The camera on a motorized head stands on this plate, which drops into a quick clamp. One per head, 1,000 a year.

The clamp is 46 mm long and takes the trade's 38 mm dovetail with 45° flanks; its lips meet the flank between 1.5 and 3.5 mm above the plate's underside. Its floor has two channels, 16 mm wide and 4 mm deep, running out lengthwise from a 14 mm boss in the middle. With the clamp eased, the plate should slide about 15 mm each way for balance, but never fall out.

The camera has a 1/4"-20 socket to ISO 1222, so the screw should stand 4.5 mm above the plate. The screw's head is 12 mm across and 4 mm high, its neck 4.8 mm. It must move along the plate to suit different cameras and must not get lost between hires. The camera weighs 2.3 kg.

The plate is 38 x 56 mm and 10 mm thick, milled from 6061 and anodised against wear from the jaws. A V groove along each edge makes the 45° flanks. The V is symmetrical, so both edges are the same cut.

The camera screw runs in a slot 5.2 mm wide, which gives 32 mm of travel. The thread is wider than the slot, so the screw can't drop out. It is wound in through a tapped hole at one end, and can be wound out there for replacement. A recess 6 mm deep hides the 4 mm head and leaves 4 mm of metal under the camera.

Two M3 holes in the underside, 25 mm from the middle, take stop screws. Their heads run in the clamp's channels and meet its boss after 25 − (14 + 5.5)/2 = 15.25 mm. The holes are blind, so the top stays whole.

The part in CadQuery (millimetres):

```python
"""Camera plate."""

from math import radians, tan
import cadquery as cq

M3 = (3, 0.5, 2.5)
QUARTER = (6.35, 1.27, 5.1)  # 1/4"-20 UNC, camera thread to ISO 1222
DRILL_POINT = 140
RAIL_W = 38
RAIL_VEE = 3.5
PLATE_L = 56
PLATE_T = 10
PLATE_R = 5
PLATE_SLOT, PLATE_SLOT_L = 5.2, 32
PLATE_SINK_W, PLATE_SINK = 12.4, 6
STOP_Y = 25
STOP_THREAD = 6
STOP_DRILL = 7.5


def slope(angle):
    return tan(radians(angle))


def turned(points):
    """A solid of revolution about Z through (radius, z) points."""
    return cq.Workplane("XZ").polyline(points).close().revolve(360, (0, 0, 0), (0, 1, 0))


def tapped(thread, length, depth):
    """A blind tapped hole that goes up from z = 0: the thread, and the tap drill's hole beyond it."""
    r, core = thread[0] / 2, thread[2] / 2
    return turned([(0, 0), (r, 0), (r, length), (core, length), (core, depth), (0, depth + core / slope(DRILL_POINT / 2))])


slot = cq.Workplane("XY").slot2D(PLATE_SLOT_L + PLATE_SLOT, PLATE_SLOT, 90).extrude(PLATE_T)
# tapped: the captive screw is wound in through here
entry = cq.Workplane("XY").center(0, PLATE_SLOT_L / 2).circle(QUARTER[0] / 2).extrude(PLATE_T)
vees = (
    cq.Workplane("XZ")
    .pushPoints([(-RAIL_W / 2, PLATE_T / 2), (RAIL_W / 2, PLATE_T / 2)])
    .polygon(4, 2 * RAIL_VEE)
    .extrude(PLATE_L / 2, both=True)
)
sink = cq.Workplane("XY").slot2D(PLATE_SLOT_L + PLATE_SINK_W, PLATE_SINK_W, 90).extrude(PLATE_SINK)

part = (
    cq.Workplane("XY")
    .rect(RAIL_W, PLATE_L)
    .extrude(PLATE_T)
    .edges("|Z")
    .fillet(PLATE_R)
    .cut(slot)
    .cut(entry)
    .cut(vees)
    .cut(sink)
)
for s in (-1, 1):
    part = part.cut(tapped(M3, STOP_THREAD, STOP_DRILL).translate((0, s * STOP_Y, 0)))

result = part
```
